- A wheel in a servo's gear train that slows the drive by 4.4 and turns a pinion on its own axis.
- Datum: its underside. Driving teeth: 10, module 0.2, 20 degrees, profile shift +0.45, at 5.4 centres, from -0.2 to 0.9.
- The pinion it carries ends in nine stub teeth of module 0.3, shift +0.5, cut off at 3.01 across and 0.7 long, with a shoulder above. It must sit without play.
- Room: deck 0.2 below, another wheel at 0.9 above, nearest wall 4.76 from the axis.
- 44 mN m at stall, 1,930 rpm, reversing, in grease.
- 20,000 a year; the shop hobs gears from module 0.3 up.

A ratio of 4.4 on ten teeth gives 44 teeth, 9.02 mm over the tips, which clears the nearest wall by 0.25. At module 0.2 they can't be hobbed here, so the wheel is metal injection moulded in 42CrMo4 with a round cored hole. That hole is drilled and broached with the wheel held by its teeth, so both run true. Hardening and grinding to thickness follow.

The wheel is a plain disc 0.7 thick, as long as the stub teeth and 0.2 clear of the wheel above. Its hole has the nine tooth forms of the pinion out to 3.0, against 3.01 on the stub, for a light press. The tooth flanks carry the torque: 44 / 1.35 = 33 N shared by nine teeth, where a smooth press fit would depend on friction. A negative profile shift of 0.45 matches the driving pinion, and 0.055 is taken off the teeth for backlash.

CAD program (build123d, mm):

```python
"""Second gear. The second stage's wheel. As moulded it has grinding stock on top, and a round hole, cored so wide, in place of the toothed one."""

import math
from collections import namedtuple
from build123d import *

Stage = namedtuple("Stage", "module pinion wheel face shift dedendum backlash")
STAGES = [Stage(0.2, 9, 35, 0.6, 0.45, 1.4, 0.055), Stage(0.2, 10, 44, 0.7, 0.45, 1.4, 0.055),
          Stage(0.3, 9, 27, 1.1, 0.5, 1.25, 0.016), Stage(0.3, 10, 32, 2.3, 0.5, 1.25, 0.012)]
PRESSURE_ANGLE, PINION_ADDENDUM, ROOT_FILLET = 20, 1.4, 0.4  # degrees, and modules
PINION_PRESS = 0.01  # on the pinion's stub teeth, which drive the wheel by their flanks


def polar(radius, angle):
    return radius * math.cos(math.radians(angle)), radius * math.sin(math.radians(angle))


def gear_outline(module, teeth, shift, tip_d, dedendum, thinning):
    """Involute spur gear with filleted roots, one tooth on +x."""
    pressure, step = math.radians(PRESSURE_ANGLE), 360 / teeth
    pitch, tip = module * teeth / 2, tip_d / 2
    base, root = pitch * math.cos(pressure), pitch - module * (dedendum - shift)
    foot = root + module * ROOT_FILLET
    start = max(base + 0.005, foot)
    thickness = module * (math.pi / 2 + 2 * shift * math.tan(pressure)) - thinning

    def involute(r):
        angle = math.acos(base / r)
        return math.tan(angle) - angle

    def half(r):
        return math.degrees(thickness / (2 * pitch) + involute(pitch) - involute(r))

    with BuildLine(mode=Mode.PRIVATE) as tooth:
        for side in (-1, 1):
            flank = Spline(*[polar(r, side * half(r)) for r in (start + (tip - start) * (k / 6) ** 2 for k in range(7))])
            if start > foot:
                flank = Line(polar(foot, side * half(start)), flank @ 0)
            inward = (flank % 0).rotate(Axis.Z, side * 90)
            centre = flank @ 0 + inward * (foot ** 2 - root ** 2) / (2 * (root - inward.dot(flank @ 0)))
            root_start = abs(math.degrees(math.atan2(centre.Y, centre.X)))
            TangentArc(flank @ 0, polar(root, side * root_start), tangent=-(flank % 0))
        ThreePointArc(polar(tip, -half(tip)), (tip, 0), polar(tip, half(tip)))
        ThreePointArc(*[polar(root, angle) for angle in (root_start, step / 2, step - root_start)])
    with BuildSketch() as outline:
        make_face([edge.rotate(Axis.Z, k * step) for edge in tooth.edges() for k in range(teeth)])
    return outline.sketch


def pinion_tip_d(stage):
    return stage.module * (stage.pinion + 2 * PINION_ADDENDUM)


def wheel_tip_d(stage):
    return stage.module * (stage.wheel + 2 * (1 - stage.shift))


def stub_d(stage):
    """The end of a hobbed pinion is turned down to stub teeth, which are pressed into its wheel."""
    return stage.module * (stage.pinion + 1) + PINION_PRESS


def pilot_d(stage):
    """The hole in that wheel before it is broached."""
    return stage.module * (stage.pinion - 1)


def pinion_outline(stage):
    return gear_outline(stage.module, stage.pinion, stage.shift, pinion_tip_d(stage), stage.dedendum, 0)


def wheel_outline(stage):
    return gear_outline(stage.module, stage.wheel, -stage.shift, wheel_tip_d(stage), stage.dedendum, stage.backlash)


def toothed_hole(stage):
    """Takes the stub teeth of that stage's pinion."""
    pinion = pinion_outline(stage)
    with BuildSketch() as hole:
        add(pinion)
        Circle((stub_d(stage) - PINION_PRESS) / 2, mode=Mode.INTERSECT)
        Circle(pilot_d(stage) / 2, mode=Mode.ADD)
    return hole.sketch


stock = 0
cored = 0

wheel, hole = wheel_outline(STAGES[1]), toothed_hole(STAGES[2])
with BuildPart() as gear:
    extrude(wheel, amount=STAGES[1].face + stock)
    if cored:
        Hole(cored / 2)
    else:
        extrude(hole, amount=STAGES[1].face, mode=Mode.SUBTRACT)

result = gear.part
```
